Before anyone works under a raised carriage, a person pushes this pin through it by hand into the fixed column. The drive is isolated first. Carriage and tooling then weigh 1.25 kN, all on the pin.

From the carriage plate's inner face, where the pin's knob will rest, it passes:
- the plate, 0 to 12.7 mm, hole 24;
- the column's seat, 49.6 to 59.6, hole 21;
- the column's two walls and a cover, ending at 133.4, holes 21 or larger.

When not in use it is parked in a 20.5 mm hole through a tube 40 mm deep, with the knob against the front. In both places a spring clip of 3 mm wire must keep it from falling out. The knob is bought and has an M8 stud, 12 long. Twelve a year.

The holes allow 20 mm, and I check that in bending. Between the middles of plate and seat the lever is 48 mm, so 1.25 kN gives 60 N m. On 785 mm³ that is about 80 MPa. C45 has plenty in hand, and it resists bruising from the hole edges better than mild steel.

One clip has to serve two grips, so I drill two 3.2 mm cross holes. The one at 42 mm sits just behind the 40 mm parking tube. The one at 138 comes out 3 mm beyond the cover. The first hole lies in the loaded span when the pin locks, but the moment is lower there, and the stress again comes to about 80 MPa.

The length is 146, which leaves 8 mm beyond the outer clip. Bright bar keeps its diameter as drawn. Only the ends are turned, with a lead-in to find the holes, and one is tapped M8, 16 deep. Zinc plating protects it.

The model, in CadQuery:

```python
"""Service pin. Parked in the column tie. To lock the carriage it goes through the right side plate and both walls of the guide column, and is clipped there."""

import cadquery as cq

PITCH = {8: 1.25}
LEAD_IN = 0.5
LOCK_D = 20
LOCK_L = 146
CLIP_ATS = (42, 138)
CLIP_WIRE = 3


def tapped(size, depth):
    """The cutter of a blind tapped hole going up from the origin."""
    r = size / 2
    core, floor = round(size - PITCH[size], 1) / 2, depth + 3 * PITCH[size]
    return (
        cq.Workplane("XZ")
        .polyline([(0, 0), (r, 0), (r, depth), (core, depth), (core, floor), (0, floor + 0.6 * core)])
        .close()
        .revolve(360, (0, 0), (0, 1))
    )


clip_holes = (
    cq.Workplane("YZ")
    .pushPoints([(0, z) for z in CLIP_ATS])
    .circle((CLIP_WIRE + 0.2) / 2)
    .extrude(LOCK_D, both=True)
)

result = (
    cq.Workplane("XY")
    .circle(LOCK_D / 2)
    .extrude(LOCK_L)
    .faces("<Z or >Z")
    .edges()
    .chamfer(LEAD_IN)
    .cut(tapped(8, 16))
    .cut(clip_holes)
)
```
